The part seats a small planetary gearhead in the middle of a robot's base, its shaft pointing down.

Datum: gearhead axis, z = 0 on the base's deck.
- Deck: bore Ø90 through 18 mm; four M6 threads on Ø116, at 0°, 90°, 180° and 270°. Beams beside the deck leave Ø136 free.
- Gearhead: body Ø70, its face at z = −40; pilot Ø52, 5 mm long, below that face; four M5 threads on Ø62, the first at 45°, screwed from below.
- A fork on the shaft turns with its top at z = −53; screw heads must clear it too.
- A Ø6 dowel from the fork enters this part 31 mm from the axis at −77°, to set the zero angle.
- Load: 6.4 kg of gearhead and motor, 16 N m, and 3.2 kN upward in a rare overrun.
- Shaft and base bore must be concentric. 150 a year.

The gearhead's face lies 40 mm below the deck it hangs from, so the part becomes a flanged cup, with the gearhead standing inside. It is turned from 6061-T6, with the Ø90 and Ø52 fits cut in one chucking so that they share an axis.

The flange is 132 mm across and 8 thick, inside the 136 that the beams leave. The cup's wall is 7 mm, and its 76 mm bore clears the gearhead by 3 mm all round.

The floor is 8 mm thick and ends at z = −48. That leaves 5 mm to the turning fork, enough for low M5 button heads of 2.75 mm. In the overrun, 3.2 kN bends the floor over the 7 mm between screw circle and wall, which comes to about 9 MPa.

The zero hole goes through the floor and has a lead-in from below, where the dowel comes from. Chamfers ease both fits together.

The model, in build123d:

```python
"""Adapter ring."""

from functools import cache
from math import atan2, cos, degrees, hypot, radians, sin
from build123d import *

HEADINGS = (180, 300, 60)  # left, front right and rear arm
SHAFT_ANGLE = 13  # axis 4: heading of the drive fork's pins
CLEARANCE = {3: 3.4, 4: 4.5, 5: 5.5, 6: 6.6, 8: 9.0, 10: 11.0}
LEAD_IN = 0.5
PILOT_PLAY = 0.04
ZERO_PIN_D = 6
BASE_Z = 92
DECK = 18
CENTRE_BORE, CENTRE_CIRCLE = 90, 116
TURN_FACE = 70
TURN_PILOT = 52
TURN_CIRCLE = 62
ADAPTER_RING_D, ADAPTER_RING_T, ADAPTER_RING_BORE = 132, 8, 76
ADAPTER_RING_DEPTH = BASE_Z + DECK - TURN_FACE
HIGH = (Align.CENTER, Align.CENTER, Align.MAX)
FLIP = Rot(180, 0, 0)


def polar(r, angle):
    return r * cos(radians(angle)), r * sin(radians(angle))


def ring_of(circle, count, start=0):
    return [polar(circle / 2, start + 360 * k / count) for k in range(count)]


def turn(point, angle):
    return polar(hypot(*point), degrees(atan2(point[1], point[0])) + angle)


def above(points, z):
    """Places on a face that looks up."""
    return [Pos(x, y, z) for x, y in points]


def below(points, z):
    """Places on a face that looks down."""
    return [Pos(x, y, z) * FLIP for x, y in points]


def bore(d, depth):
    Cylinder(d / 2, depth, align=HIGH, mode=Mode.SUBTRACT)


def lead_in(d):
    Cone(d / 2, d / 2 + LEAD_IN, LEAD_IN, align=HIGH, mode=Mode.SUBTRACT)


def seat(d, depth):
    bore(d, depth)
    lead_in(d)


def half_section(corners):
    """The face that is revolved about z, from (diameter, z) corners."""
    with BuildSketch(Plane.XZ) as section:
        Polygon(*[(d / 2, z) for d, z in corners], align=None)
    return section.sketch


CENTRE_HOLES = ring_of(CENTRE_CIRCLE, 4)
TURN_HOLES = ring_of(TURN_CIRCLE, 4, 45)
TURN_ZERO = polar(TURN_CIRCLE / 2, 90)
RING_ZERO = turn(TURN_ZERO, SHAFT_ANGLE - HEADINGS[0])
RING_OUTSIDE = CENTRE_BORE - PILOT_PLAY
RING_BOTTOM = -ADAPTER_RING_DEPTH - ADAPTER_RING_T


@cache
def make_adapter_ring():
    c, t = LEAD_IN, ADAPTER_RING_T
    with BuildPart() as part:
        revolve(half_section([(TURN_PILOT, RING_BOTTOM), (RING_OUTSIDE - 4 * c, RING_BOTTOM), (RING_OUTSIDE, RING_BOTTOM + 2 * c), (RING_OUTSIDE, 0), (ADAPTER_RING_D, 0), (ADAPTER_RING_D, t - c),
                              (ADAPTER_RING_D - 2 * c, t), (ADAPTER_RING_BORE + 2 * c, t), (ADAPTER_RING_BORE, t - c), (ADAPTER_RING_BORE, RING_BOTTOM + t),
                              (TURN_PILOT + 2 * c, RING_BOTTOM + t), (TURN_PILOT, RING_BOTTOM + t - c)]), Axis.Z)
        with Locations(*above(CENTRE_HOLES, t)):
            bore(CLEARANCE[6], t)
        with Locations(*below(TURN_HOLES, RING_BOTTOM)):
            bore(CLEARANCE[5], t)
        with Locations(*below([RING_ZERO], RING_BOTTOM)):
            seat(ZERO_PIN_D, t)
    return part.part


result = make_adapter_ring()
```
